- The moving jaw of an air gripper that takes the runner of a plastic moulding. It closes behind the runner, where room is short.
- Datum: the pivot; z forward along the gripper, x toward the fixed jaw. Sizes are for the open finger.
- Pivot: a fixed 3 mm steel dowel in a fork with an 8.2 mm gap. The fork's ears are 16 mm wide overall. They reach 4.5 mm from the pivot toward +z and +x, and 10.5 mm toward -x; their front corners are rounded 4 mm.
- Link: 2.5 mm thick, on a loose steel pin 2.5 x 7.8 mm at x = -2.7, z = -7.5. It pushes with 57 N.
- Rubber pad: 16 x 13 x 2 mm, glued on. Its outer face lies at x = 5.5, its middle at z = 12.5.
- Swing: 90 degrees toward +x, every 40 s, greased, no bushes.
- 160 a year.

Both eyes run directly on steel pins, so I choose 7075-T6, the harder aluminium, and mill the finger from it. The eyes are reamed 0.05 mm over their pins.

Inside the fork the finger is an 8 mm tongue. From z = 5 it widens to 16 mm to back the whole pad. That step clears the ears by 0.5 mm, both open and shut, and by 0.3 mm halfway, where it passes their round corner.

The heel is slotted 2.7 mm for the link, leaving two cheeks of 2.65 mm. They see about 57 / (2.5 x 5.1) = 4.5 MPa. The loose pin needs no fastening, since the fork's ears stand just outside it. The slot stops 1.5 mm short of the pivot's hole, so the pivot bears on the full 8 mm.

The pad's seat is a flat face at x = 3.5. Behind it the finger tapers from 8.5 mm at the root to 1.5 mm at the tip, 19 mm from the pivot, to get in behind the runner.

CAD program (build123d, mm):

```python
"""Finger, drawn open. The origin lies on the gripper's axis, so the pivot is at x = 3.5, z = 38.5; the axes point as in the brief."""

from math import acos, cos, degrees, radians, sin, tan
from typing import NamedTuple
from build123d import *

G18, G18_PITCH, G18_DRILL = 9.728, 0.907, 8.8  # ISO 228 G1/8
PITCH = {3: 0.5, 4: 0.7, 5: 0.8, 6: 1.0, G18: G18_PITCH}
PIN_PLAY = 0.05
PIN_LEAD = 0.3  # chamfer at the mouth of a pin's hole
FORK_D = 19.5
GAP_LEAD = 0.4
JAW_WIDTH, TONGUE = 16, 8
PIVOT, PIVOT_PIN = (3.5, 38.5), 3
CRANK = 8
CRANK_OPEN = 250
LINK_PIN = 2.5
LINK_GAP = 2.7
HEEL_R = 2.6
HEEL_SLOT_TOP = 35.5
FINGER_FACE, FINGER_BACK, FINGER_ROOT, FINGER_TIP, FINGER_TIP_THICK = 7, -1.5, 43.5, 57.5, 1.5


def heel(swing):
    """Where the link's upper pin lies with the finger swung so far shut."""
    return PIVOT[0] + CRANK * cos(radians(CRANK_OPEN - swing)), PIVOT[1] + CRANK * sin(radians(CRANK_OPEN - swing))


HEEL = heel(0)
Y = Vector(0, 1, 0)
Z = Vector(0, 0, 1)
UNDER = (Align.CENTER, Align.CENTER, Align.MAX)
CUT = Mode.SUBTRACT


class Drilled(NamedTuple):
    """A hole from a point on a face. kind: drill (pointed), flat, or ream or tap (over `length`)."""

    at: tuple
    along: Vector
    d: float
    depth: float
    kind: str = "drill"
    length: float = 0
    lead: float = 0
    pitch: float = 0
    point: float = 140

    @property
    def step(self):
        return self.pitch or PITCH[self.d]

    @property
    def pilot(self):
        if self.kind == "tap":
            return G18_DRILL if self.d == G18 else round(self.d - self.step, 2)
        return round(20 * (self.d - {"ream": 0.1 if self.d < 4 else 0.2}.get(self.kind, 0))) / 20


def reamed(at, along, d, length, depth=None, lead=0.0):
    return Drilled(at, along, d, depth or length, "ream", length, lead)


def outline(points, plane=Plane.XY):
    """A closed sketch through points (u, v), or (u, v, radius) where the corner is round."""
    with BuildSketch(plane) as sketch:
        with BuildLine():
            Polyline(*[p[:2] for p in points], close=True)
        make_face()
        for u, v, radius in (p for p in points if len(p) == 3):
            fillet(sketch.vertices().sort_by_distance((u, v, 0))[0], radius)
    return sketch.sketch


def turn(points, at=(0, 0, 0), along=Z, mode=Mode.ADD):
    """Revolves a half section (radius, height) about an axis."""
    seat = Plane(at, z_dir=along)
    revolve(outline(points, Plane(origin=at, x_dir=seat.x_dir, z_dir=-seat.y_dir)), Axis(at, along), mode=mode)


def drill(holes):
    for h in holes:
        r, core = h.d / 2, h.pilot / 2
        mouth = [(0, 0), (r + h.lead, 0), (r, h.lead)] if h.lead else [(0, 0), (r, 0)]
        wall = [(r, h.length), (core, h.length), (core, h.depth)] if 0 < h.length < h.depth else [(r, h.depth)]
        point = 0 if h.kind == "flat" or h.length == h.depth else core / tan(radians(h.point / 2))
        turn(mouth + wall + [(0, h.depth + point)], h.at, h.along, CUT)


def lead_in(z, width, way):
    """Chamfers both edges of a gap that runs along x, and opens at the height z toward `way`."""
    half = width / 2 + GAP_LEAD
    extrude(outline([(-half, z), (half, z), (width / 2, z - way * GAP_LEAD), (-width / 2, z - way * GAP_LEAD)], Plane.YZ), FORK_D, both=True, mode=CUT)


FINGER_HOLES = [reamed((x, -TONGUE / 2, z), Y, pin + PIN_PLAY, TONGUE, lead=PIN_LEAD) for (x, z), pin in ((PIVOT, PIVOT_PIN), (HEEL, LINK_PIN))]

hub = FINGER_FACE - PIVOT[0]
tangent = CRANK_OPEN - 360 + degrees(acos((hub - HEEL_R) / CRANK))
with BuildPart() as finger:
    with BuildSketch(Plane.XZ):
        with BuildLine():
            round_pivot = CenterArc(PIVOT, hub, 0, tangent)
            round_heel = CenterArc(HEEL, HEEL_R, tangent, -180 - tangent)
            Polyline((FINGER_FACE, PIVOT[1]), (FINGER_FACE, FINGER_TIP), (FINGER_FACE - FINGER_TIP_THICK, FINGER_TIP),
                (FINGER_BACK, FINGER_ROOT + 4), (HEEL[0] - HEEL_R, HEEL[1]))
            Line(round_pivot @ 1, round_heel @ 0)
        make_face()
    extrude(amount=JAW_WIDTH / 2, both=True)
    with Locations(*[(0, sy * (JAW_WIDTH + TONGUE) / 2, FINGER_ROOT) for sy in (-1, 1)]):  # the tongue that runs in the fork
        Box(2 * JAW_WIDTH, JAW_WIDTH, FINGER_TIP, align=UNDER, mode=CUT)
    with Locations((0, 0, HEEL_SLOT_TOP)):
        Box(2 * JAW_WIDTH, LINK_GAP, FINGER_TIP, align=UNDER, mode=CUT)
    lead_in(HEEL[1] - HEEL_R, LINK_GAP, -1)
    drill(FINGER_HOLES)

result = finger.part
```
